Needed: the pin of a spring-loaded fold hinge in a phone gimbal's arm, 60,000 a year. The arm turns 108 degrees on it.

Along the pin, from the outer face of the first cheek (0), in mm:

- cheek and bush, 0 to 3.5, bore 5.2
- arm's barrel, 3.5 to 18.5, bore 5.2, with disc springs and a sliding cam inside, bores 5.2
- fixed cam, 18.8 to 21.3, bore 4.1
- thin M4 nut, 2.2 high, on the cam

Covers close the hinge at -2 and 24. Beside the first end, wires leave the cheek 4.7 from the axis.

The springs pull on the pin with 200 N at rest and 270 N as the cams ride over. Their force depends on where the fixed cam sits, so that place mustn't depend on how hard the nut is tightened. It is assembled by hand, with a spanner at either end.

The position of the fixed cam sets the springs, so the pin has a shoulder for it at 18.8 mm. The nut draws the cam onto the shoulder and stops there; on a plain threaded rod each fitter would set another spring force.

The shank is 5 mm, with 0.2 mm of play in the bores. Beyond the shoulder it drops to 4 mm, with M4 on the last 3.8 mm. On the thread's stress area the springs put 270 N / 8.8 mm² = 31 MPa, little for a bolt steel hardened to 30 HRC.

The head is 1.3 mm thick and 0.7 mm clear of its cover. It is 9 mm across, because the wires pass 4.7 mm from the axis, and has flats 8 mm apart for the spanner. The tip ends 0.2 mm before the other cover.

Cold heading, trimming of the head and thread rolling give all these shapes without turning. Zinc plating protects it.

CAD program (build123d, mm):

```python
"""Hinge pin. z runs along it from head to thread, with 0 in the middle of the arm's barrel; the outer face of the first cheek is at z = -11."""

from build123d import *

EDGE = 0.5
SEAM, RUN = 0.1, 0.3  # chamfer on the shoulder's edge; gap between barrel and fixed cam, and size of the head's roundings
FORK_W = 28
BARREL_W = 15
CHEEK_WEB = 2.5
PIVOT_D = 5
PIVOT_HEAD_D = 9
PIVOT_HEAD_AF = 8
PIVOT_HEAD_T = 1.3
PIVOT_END_D = 4
PIVOT_END = 12.8
BUSH_T = 1
CHEEK_BOSS = BARREL_W / 2 + RUN
PIVOT_SEAT = -BARREL_W / 2 - BUSH_T - CHEEK_WEB


def outline(points, plane=Plane.XY):
    """A closed sketch through points (u, v), or (u, v, radius) at a rounded corner."""
    with BuildSketch(plane) as sketch:
        with BuildLine():
            Polyline([p[:2] for p in points], close=True)
        make_face()
        for p in points:
            if len(p) > 2:
                fillet(sketch.vertices().sort_by_distance((*p[:2], 0))[0], p[2])
    face = sketch.sketch.face()
    return face if face.normal_at().dot(plane.z_dir) > 0 else -face


def side_view(points):
    return outline(points, Plane.XZ)


def level(z):
    return Plane.XY.offset(z)


r, head, end, top = PIVOT_D / 2, PIVOT_HEAD_D / 2, PIVOT_END_D / 2, PIVOT_SEAT - PIVOT_HEAD_T
with BuildPart() as pin:
    revolve(side_view([(0, top), (head, top, RUN), (head, PIVOT_SEAT, RUN), (r, PIVOT_SEAT), (r, CHEEK_BOSS - SEAM), (r - SEAM, CHEEK_BOSS), (end, CHEEK_BOSS),
                       (end, PIVOT_END - RUN), (end - EDGE, PIVOT_END), (0, PIVOT_END)]), Axis.Z)
    with BuildSketch(level(top)):
        RegularPolygon(PIVOT_HEAD_AF / 2, 6, major_radius=False)
    extrude(amount=FORK_W, mode=Mode.INTERSECT)

result = pin.part
```
